- The turning body of a 6 kg robot arm: it joins the vertical axis J1 to the shoulder axis J2.
- Datum: J1 axis and floor; x forward, y to the far side, z up.
- J1 reducer, from below at z 286: pilot 160, sixteen M8 on a 175 circle. J1 motor, from above at z 370: 130 square and 140 high, pilot 110, four M8 on 145.
- J2 axis at x 180, z 415. An equal reducer, with a tapped flange, sits at y -40 from the near side; an equal motor at y 20 from the far side.
- Below it stands a fixed drum of radius 137 with its rim at z 230. Three 10 mm cables rise from it behind J1, near x -115.
- A stop lug hangs under the front, at x 157, and takes 6.9 kN.
- J1 is zeroed with a 6 mm pin, dropped through the skirt at x -153, y 0 into a fixed stop block below.
- J2's stop sector is pinned through its reducer's flange: two 8 mm pins stand 8 out of the mounting face, on the 175 circle, 67.5° and 135° down from forward. The second locates the reducer; the first needs room.
- Each axis peaks at 1,029 N m; the loaded arm's weight puts 309 N m on J2.
- Lifted by an M12 eye bolt. 800 a year.

Two crossed drives, cable room and stops in one stiff body call for a cored casting. I choose ductile iron because the stop's dowels and threads take shocks. It is sand cast, parted on its middle plane with 1.1° of draft.

A barrel of radius 103 takes the J1 reducer. Above it, the barrel flattens into two cheeks 160 apart outside with 8 mm walls, which leave about 7 beside the motor. Gussets carry the J2 load from a shoulder drum 203 across down to the skirt.

The skirt is 7.6 to 10.5 thick with a radius of 159. It covers the fixed drum and runs 2 above its rim. A slot of about 22 by 56 lets the cables up behind the barrel. The zero pin hole is reamed to 6 right through the 10.5 there. Reamed only 10 deep, it would keep 0.5 at the drill's 5.8, which would stop the pin; so the reamer goes 12 deep, 1.5 past the cast top.

The motors sit on walls of 12 and 14. J1's reducer screws into the casting from below; J2's is held by sixteen screws put in from the motor side, because its own flange is tapped. The eye bolt has a faced boss above J2.

The part in CadQuery (millimetres):

```python
"""Turret."""

import math
import cadquery as cq

WAYS = {"+Y": (0, 1, 0), "-Y": (0, -1, 0), "+Z": (0, 0, 1), "-Z": (0, 0, -1)}


class Cut:
    """A machined feature in a face that looks along `way` and lies at `level`; spots are in the two other coordinates."""

    def __init__(self, name, kind, way, level, spots, d, depth, cored=0, size=(), sink=()):
        self.name = name
        self.kind = kind  # face, pad, seat, hole, ream or tap
        self.way = way
        self.level = level
        self.spots = spots
        self.d = d  # of a pad: twice its corner radius
        self.depth = depth  # of a face or pad: the stock above it
        self.cored = cored  # the bore that is there already
        self.size = size  # of a pad
        self.sink = sink  # counterbore: diameter, depth


class Servo:
    """Mounting face on z = 0, frame above, shaft below, sockets toward -x."""

    def __init__(self, side, corner, pilot, circle):
        self.side = side
        self.corner = corner
        self.pilot = pilot  # diameter, height
        self.circle = circle


class Cycloidal:
    """The case's mounting face on z = 0, the motor above, the output below."""

    def __init__(self, pilot, collar, circle, screw):
        self.pilot = pilot
        self.collar = collar
        self.circle = circle
        self.screw = screw


def polar(r, angle, centre=(0, 0)):
    return centre[0] + r * math.cos(math.radians(angle)), centre[1] + r * math.sin(math.radians(angle))


def ring(circle, count, first=0, centre=(0, 0)):
    return [polar(circle / 2, first + 360 * k / count, centre) for k in range(count)]


def grid(us, vs):
    return [(u, v) for u in us for v in vs]


def both(v):
    return -v, v


def dowel_holes(way, level, spots, d, deep):
    return Cut("dowel holes", "ream", way, level, spots, d, deep + 0.5)


SHOULDER = (180, 415)  # J2 ahead of J1, and above the floor
MIDDLE = [(0, 0)]
PITCH = {3: 0.5, 4: 0.7, 5: 0.8, 6: 1, 8: 1.25, 10: 1.5, 12: 1.75, 14: 2}
CLEAR = {3: 3.4, 4: 4.5, 5: 5.5, 6: 6.6, 8: 9, 10: 11, 12: 13.5, 14: 14.5}
STOCK, LIGHT_STOCK = 3, 2  # machining stock on large and on small castings
DRAFT, DEEP_DRAFT = 1.5, 1.1
FALL = math.tan(math.radians(DEEP_DRAFT))
LEAD_IN = 0.5
H7 = 0.02  # middle of this fit in a bore of 70 to 160
GLAND = (2.7, 1.6)
CLIP_REACH = 11
SERVO_1500 = Servo(130, 15, (110, 5), 145)
RV_40 = Cycloidal(160, 14, 175, 8)
CASE_BOLTS = 16
STOP_DOWEL = (8, 10)


def case_pin_holes(rv, face, spots):
    """Beside the pilot of a case: the first pin of its stop sector clocks it, and the second stands clear."""
    return [dowel_holes("-Y", face, spots[:1], rv.screw, IN_SECTOR), Cut("room for the second dowel", "hole", "-Y", face, spots[1:], CLEAR[rv.screw], IN_SECTOR)]


def motor_seat(joint, way, face, spot, motor, wall):
    """The recess for the O-ring under a motor's flange, and its pilot through the wall."""
    d = motor.pilot[0]
    return [Cut(f"{joint} motor seal", "seat", way, face, [spot], d + 2 * GLAND[0], GLAND[1], d - 2 * STOCK),
            Cut(f"{joint} motor pilot", "seat", way, face - GLAND[1], [spot], d, wall, d - 2 * STOCK)]


J1_FACE, J1_MOTOR = 286, 370
J1_ZERO = (-153, 0)  # a pin drops through the skirt into the stop block
LANE_R = 113
LANE_CLIP = 36
LANE_SCREWS = [polar(LANE_R - CLIP_REACH, 180 + s * LANE_CLIP) for s in (1, -1)]
SKIRT_R, SKIRT_FLAT, SKIRT_UNDER, SKIRT_TOP, SKIRT_PAD = 159, 152, 232, 240, 245
SKIRT_PADS, SKIRT_RIDGE = both(60), 2.5  # draft leaves the skirt thicker along the parting
SKIRT_THREADS, SKIRT_SIDE_THREADS = grid(SKIRT_PADS, both(112) + both(137)), grid([0], both(130))
BARREL_R, BARREL_BORE_R, CHEEK, TURRET_WALL, DECK = 103, 96, 80, 8, 318
CHEEK_EDGE = [(-80, 342), (-40, 352), (0, 374), (40, 410), (75, 450), (106, 484)]
SHOULDER_R, J2_FACE, J2_MOTOR, SHOULDER_END, SHROUD_R = 101.5, -40, 20, 56, 95
GUSSET_SIDE = [(60, 236), (141, 236), (250, 345), (180, 415), (60, 415)]
GUSSET_FRONT = [(-69, 236), (84, 236), (54, 325, 80), (54, 420), (-38, 420), (-38, 318, 60)]
GUSSET_POCKET = [(-58, 242, 4), (0, SKIRT_TOP), (73, 242, 4), (49, 311, 4), (0, 312), (-31, 311, 4)]
EYE_BOSS = (34, 46, 528)  # long, wide, top
OVAL_PAD = (54, 378, 58, 16)  # x, z, high, wide
OVAL_PAD_FACE, CHEEK_CLIP_SCREW = CHEEK + 3, (OVAL_PAD[0], 356)  # the far pad carries a cable clip
CABLE_WAY, COLLAR_TOP = (-126, -103, 28), 244  # x from, x to, half width
LUG_X = 157
LUG_HALF = 40
LUG_SCREWS, LUG_DOWELS = grid([LUG_X], both(21)), grid([LUG_X], both(32.5))  # the dowels take the blow, clear of the stem's root
BRACKET_SCREWS = grid((-131, -113), both(47))
J1_INLET, J1_INLET_FACE, J2_INLET = [(-17, 304.5)], 100, [polar(73, 270, SHOULDER)]  # grease goes in by the motor and leaves beyond the carrier
OUTRIGGER = (22, 112, 30, 4)
OUTRIGGER_SCREWS = grid([-16], both(8))
J2_OUTRIGGER = SERVO_1500.side / 2 + 1 + OUTRIGGER[0]
J1_WALL, J2_WALL = 12, 14  # under the motors
J2_SECTOR_DOWELS, IN_SECTOR = [polar(RV_40.circle / 2, a) for a in (-135, -67.5)], 8  # pressed into the reducer case, and as deep in the casting as in the sector
TURRET_CUTS = [
    Cut("skirt underside", "face", "-Z", SKIRT_UNDER, MIDDLE, 344, STOCK + SKIRT_RIDGE, 186),
    Cut("J1 case face", "face", "-Z", J1_FACE, MIDDLE, 2 * BARREL_BORE_R - 1, STOCK, 150),
    Cut("J1 case pilot", "seat", "-Z", J1_FACE, MIDDLE, RV_40.pilot + H7, RV_40.collar + 1, 154),
    Cut("J1 case threads", "tap", "-Z", J1_FACE, ring(RV_40.circle, CASE_BOLTS), 8, 18),
    Cut("transport threads", "tap", "-Z", SKIRT_UNDER, SKIRT_THREADS, 8, 16),
    Cut("accessory threads", "tap", "-Z", SKIRT_UNDER, SKIRT_SIDE_THREADS, 5, 12),
    Cut("bracket threads", "tap", "-Z", SKIRT_UNDER, BRACKET_SCREWS, 5, 16),
    Cut("clip threads", "tap", "-Z", SKIRT_UNDER, LANE_SCREWS, 5, 7.5),
    Cut("stop lug threads", "tap", "-Z", SKIRT_UNDER, LUG_SCREWS, 8, 12),
    dowel_holes("-Z", SKIRT_UNDER, LUG_DOWELS, *STOP_DOWEL),
    Cut("zero pin hole", "ream", "-Z", SKIRT_UNDER, [J1_ZERO], 6, 12),  # right through the skirt, which is 10.5 thick there
    Cut("J1 motor face", "pad", "+Z", J1_MOTOR, MIDDLE, 20, STOCK, size=(136, 136)),
    *motor_seat("J1", "+Z", J1_MOTOR, (0, 0), SERVO_1500, J1_WALL),
    Cut("J1 motor threads", "tap", "+Z", J1_MOTOR, ring(SERVO_1500.circle, 4, 45), 8, 15),
    Cut("cable collar", "pad", "+Z", COLLAR_TOP, [(-128, 0)], 20, STOCK, size=(48, 136)),
    Cut("lifting eye seat", "face", "+Z", EYE_BOSS[2], [(SHOULDER[0], 0)], 60, LIGHT_STOCK),
    Cut("lifting eye thread", "tap", "+Z", EYE_BOSS[2], [(SHOULDER[0], 0)], 12, 24),  # for an eye bolt to DIN 580, whose shank is 20.5 long
    Cut("J2 case face", "face", "-Y", J2_FACE, [SHOULDER], 2 * SHOULDER_R + 1, 28, 150),
    Cut("J2 case pilot", "seat", "-Y", J2_FACE, [SHOULDER], RV_40.pilot + H7, RV_40.collar + 1, 154),
    *case_pin_holes(RV_40, J2_FACE, [(SHOULDER[0] + x, SHOULDER[1] + z) for x, z in J2_SECTOR_DOWELS]),
    Cut("J2 motor face", "face", "+Y", J2_MOTOR, [SHOULDER], 168, STOCK, 100),
    *motor_seat("J2", "+Y", J2_MOTOR, SHOULDER, SERVO_1500, J2_WALL),
    Cut("J2 case bolt holes", "hole", "+Y", J2_MOTOR - 3, ring(RV_40.circle, CASE_BOLTS, 180 / CASE_BOLTS, SHOULDER), CLEAR[8], 57, sink=(14, 29)),
    Cut("J2 motor threads", "tap", "+Y", J2_MOTOR, ring(SERVO_1500.circle, 4, 45, SHOULDER), 8, 15),
    Cut("outrigger threads", "tap", "+Y", J2_MOTOR, [(SHOULDER[0] + J2_OUTRIGGER + u, SHOULDER[1] + v) for u, v in OUTRIGGER_SCREWS], 5, 10),
    Cut("cheek clip thread", "tap", "+Y", OVAL_PAD_FACE, [CHEEK_CLIP_SCREW], 5, 13),
    Cut("J1 grease inlet seat", "face", "+Y", J1_INLET_FACE, J1_INLET, 14, STOCK),
    Cut("J1 grease way", "hole", "+Y", J1_INLET_FACE, J1_INLET, 6.75, 30),
    Cut("J1 grease inlet", "tap", "+Y", J1_INLET_FACE, J1_INLET, 8, 12),
    Cut("J2 grease way", "hole", "+Y", J2_MOTOR, J2_INLET, 6.75, 41),
    Cut("J2 grease inlet", "tap", "+Y", J2_MOTOR, J2_INLET, 8, 12)]


def point(way, level, spot=(0, 0)):
    """The point at `level` along the axis of `way`, with `spot` as its two other coordinates."""
    p, k = list(spot), "XYZ".index(way[-1])
    return (*p[:k], level, *p[k:])


def on(way, level, spot=(0, 0)):
    """A place on a face: z along `way`."""
    return cq.Location(cq.Plane(origin=point(way, level, spot), xDir=(1, 0, 0), normal=WAYS[way]))


def outline(corners):
    """A sketch through corners (u, v) or (u, v, radius)."""
    sketch = cq.Sketch().polygon([c[:2] for c in [*corners, corners[0]]])
    for u, v, radius in (c for c in corners if len(c) == 3):
        sketch = sketch.reset().vertices(cq.selectors.NearestToPointSelector((u, v, 0))).fillet(radius)
    return sketch.reset()


def oblong(u0, u1, v0, v1, radius=0):
    return outline([(*c, radius) if radius else c for c in ((u0, v0), (u1, v0), (u1, v1), (u0, v1))])


def panel(centre, size, radius):
    return oblong(*[middle + half for middle, side in zip(centre, size) for half in both(side / 2)], radius)


def octagon(side, corner):
    a, b = side / 2, side / 2 - corner
    return outline([(a, -b), (a, b), (b, a), (-b, a), (-a, b), (-a, -b), (-b, -a), (b, -a)])


def prism(sketch, axis, start, end, taper=0, edge=0):
    """Extrudes a sketch along an axis, with draft, and with a radius round its far end."""
    plane, sense = {"X": ("YZ", 1), "Y": ("XZ", -1), "Z": ("XY", 1)}[axis]
    feature = cq.Workplane(plane, origin=point(axis, start)).placeSketch(sketch).extrude(sense * (end - start), taper=taper)
    if edge:
        feature = feature.faces((">" if end > start else "<") + axis).edges().fillet(edge)
    return feature


def parted(sketch, axis, low, high, edge=0):
    """Extrudes a sketch both ways from the parting of its mould, with draft."""
    return prism(sketch, axis, 0, low, DEEP_DRAFT, edge).union(prism(sketch, axis, 0, high, DEEP_DRAFT, edge))


def spun(corners):
    """The solid of revolution of corners (radius, z) about Z."""
    return cq.Workplane("XZ").placeSketch(outline(corners)).revolve(360, (0, 0, 0), (0, 1, 0))


def revolved(corners, axis="Z", centre=(0, 0)):
    return cq.Workplane(obj=spun(corners).val().moved(on("+" + axis, 0, centre)))


def rod(d, start, end):
    return cq.Workplane("XY", origin=(0, 0, start)).circle(d / 2).extrude(end - start)


def drilling(cut):
    """Diameter and full depth of the drill that opens a hole."""
    if cut.kind == "tap":
        return cut.d - PITCH[cut.d], cut.depth + 2 * PITCH[cut.d]
    return (round(cut.d - 0.2, 1), cut.depth + 1) if cut.kind == "ream" else (cut.d, cut.depth + 0.5)


def section_of(cut):
    """Half the section of what a round cut takes away, with its face on z = 0."""
    r = cut.d / 2
    if cut.kind == "face":
        return [(cut.cored / 2, 0), (r, 0), (r, cut.depth), (cut.cored / 2, cut.depth)]
    if cut.kind == "seat":
        return [(0, 0), (0, -cut.depth), (r, -cut.depth), (r, -LEAD_IN), (r + LEAD_IN, 0)]
    drill, deep = drilling(cut)
    wide, step = cut.sink or (cut.d, cut.depth)
    mouth = [(drill / 2, -step), (wide / 2, -step), (wide / 2, 0)] if wide > drill else [(r, 0)]
    return [(0, 0), (0, -deep - drill / 2 * math.tan(math.radians(20))), (drill / 2, -deep), *mouth]


def machine(piece, cuts):
    """Takes faces, seats and holes off a piece."""
    for cut in cuts:
        if cut.kind == "pad":
            for spot in cut.spots:
                piece = piece.cut(prism(panel(spot, cut.size, cut.d / 2), cut.way[-1], cut.level, cut.level + sum(WAYS[cut.way]) * cut.depth))
        else:
            tool = spun(section_of(cut)).val()
            piece = piece.cut(cq.Workplane("XY").newObject([tool.moved(on(cut.way, cut.level, spot)) for spot in cut.spots]))
    return piece


def cored(body, rooms):
    for room in rooms:
        body = body.cut(room)
    return body


def turret_tower():
    """The barrel, flattened into two cheeks beside the J1 motor."""
    tower = rod(2 * BARREL_R, SKIRT_UNDER, 505)
    for s in (-1, 1):
        tower = tower.cut(prism(outline([(s * (BARREL_R + 1), 296), (s * BARREL_R, 314, 14), (s * CHEEK, 321, 12), (s * CHEEK, 498), (0, 500), (0, 510), (s * 120, 510), (s * 120, 296)]), "X", -110, 110))
    return tower


def turret_body():
    """Parted on its middle plane, from which the outer walls have draft, but not the cheeks' curved edge.

    The well between the cheeks and the pocket between the gussets are closed to both sides, and need cores too.
    """
    under, ridge = SKIRT_UNDER - STOCK - SKIRT_RIDGE, SKIRT_TOP + SKIRT_RIDGE
    sky = (  # all that lies above the cheeks' curved edge
        cq.Workplane("XZ", origin=(0, 110, 0))
        .spline(CHEEK_EDGE)
        .lineTo(106, 520)
        .lineTo(-120, 520)
        .lineTo(-120, DECK - 1)
        .lineTo(CHEEK_EDGE[0][0], DECK - 1)
        .close()
        .extrude(220)
    )
    between_cheeks = cq.Sketch().circle(BARREL_R - TURRET_WALL).rect(300, 2 * (CHEEK - TURRET_WALL), mode="i")
    well = (
        prism(between_cheeks, "Z", DECK - 1, 510)
        .union(sky)
        .cut(parted(oblong(-130, 130, 300, DECK + 1.5), "Y", -120, 120))
    )
    gussets = (
        parted(outline(GUSSET_SIDE), "Y", -100, 100)
        .intersect(prism(outline(GUSSET_FRONT), "X", 50, 260))
        .cut(prism(outline(GUSSET_POCKET), "X", 50, 260))
        .cut(rod(2 * BARREL_R - 6, 220, 430))
    )
    skirt = parted(oblong(-170, 170, under, ridge), "Y", *both(SKIRT_FLAT))
    for x, s in grid(SKIRT_PADS, (-1, 1)):
        high = SKIRT_PAD + FALL * (SKIRT_FLAT - 60)
        skirt = skirt.union(prism(outline([(x - 19, 236), (x + 19, 236), (x + 15, high, 3.5), (x - 15, high, 3.5)]), "Y", s * 60, s * SKIRT_FLAT, taper=DEEP_DRAFT))
    skirt = skirt.intersect(rod(2 * SKIRT_R, 220, 250))
    motor_stand = (
        prism(octagon(SERVO_1500.side, SERVO_1500.corner), "Z", DECK - 2, J1_MOTOR + STOCK + 1)
        .intersect(parted(oblong(*both(SERVO_1500.side / 2 - 0.1), 300, J1_MOTOR + STOCK), "Y", -70, 70))
    )
    low = J2_FACE - STOCK
    shoulder = revolved([(0, low), (SHOULDER_R + FALL * low, low, 1.5), (SHOULDER_R, 0), (SHOULDER_R - FALL * SHOULDER_END, SHOULDER_END, 1.5), (0, SHOULDER_END)], "Y", SHOULDER)
    long, wide, top = EYE_BOSS
    eye_boss = parted(oblong(SHOULDER[0] - long / 2, SHOULDER[0] + long / 2, top - 25, top + LIGHT_STOCK, 2), "Y", *both(wide / 2), edge=1)
    turret = (
        turret_tower()
        .cut(well)
        .union(skirt)
        .union(revolved([(98, 236), (BARREL_R + 9, 236), (BARREL_R + 9, SKIRT_TOP), (BARREL_R, ridge + 0.5, 5), (BARREL_R - 0.5, ridge + 9), (98, ridge + 9)]))
        .union(gussets)
        .union(shoulder)
        .union(eye_boss)
    )
    x, z, high, wide = OVAL_PAD
    for s in (-1, 1):
        oval_pad = (
            cq.Workplane("XZ", origin=(x, s * (CHEEK - 4), z))
            .slot2D(high, wide, 90)
            .extrude(-s * (OVAL_PAD_FACE - CHEEK + 4), taper=DRAFT)
            .faces(">Y" if s > 0 else "<Y").edges().fillet(1.5)
        )
        turret = turret.union(oval_pad)
    return (
        turret
        .union(motor_stand)
        .union(parted(oblong(140, LUG_X + 9, under, SKIRT_PAD + 4, 2.5), "Y", *both(LUG_HALF + 2), edge=1))
        .union(parted(oblong(-146, -100, SKIRT_UNDER, COLLAR_TOP + STOCK, 2), "Y", -57, 57))
    )


def turret_rooms():
    """Cores with their prints: the rooms of the J1 reducer, the J2 reducer and the J2 motor, and the cable way"""
    low, bore, seat = SKIRT_UNDER - 40, RV_40.pilot / 2 - STOCK, J2_MOTOR + STOCK
    j1 = revolved([(0, low - 2), (BARREL_BORE_R, low), (BARREL_BORE_R, J1_FACE - STOCK), (bore, J1_FACE - STOCK + 0.5), (bore, J1_FACE + 22, 3), (57, J1_FACE + 22.5, 5),
                   (57, J1_MOTOR - J1_WALL, 3), (52, J1_MOTOR - J1_WALL + 0.5), (52, 400), (0, 401)])
    j2 = revolved([(0, J2_FACE - 30), (bore - 1, J2_FACE - 30), (bore, J2_FACE - STOCK), (bore - 0.5, J2_FACE + 21, 3), (64, J2_FACE + 21, 3), (63.5, J2_MOTOR - J2_WALL, 5),
                   (52.5, J2_MOTOR - J2_WALL), (52, seat), (0, seat)], "Y", SHOULDER)
    motor = revolved([(0, seat), (80, seat), (80.5, J2_MOTOR - 3), (SHROUD_R, J2_MOTOR - 3), (SHROUD_R + 0.8, SHOULDER_END), (SHROUD_R, SHOULDER_END + 30), (0, SHOULDER_END + 30)], "Y", SHOULDER)
    cable_way = (
        prism(oblong(CABLE_WAY[0], CABLE_WAY[1] - 0.5, *both(CABLE_WAY[2]), 6), "Z", low, COLLAR_TOP + 10)
        .intersect(parted(oblong(-140, -90, low + 15, COLLAR_TOP + STOCK), "Y", -40, 40))
    )
    return j1, j2, motor, cable_way


casting = cored(turret_body(), turret_rooms())

result = machine(casting, TURRET_CUTS)
```
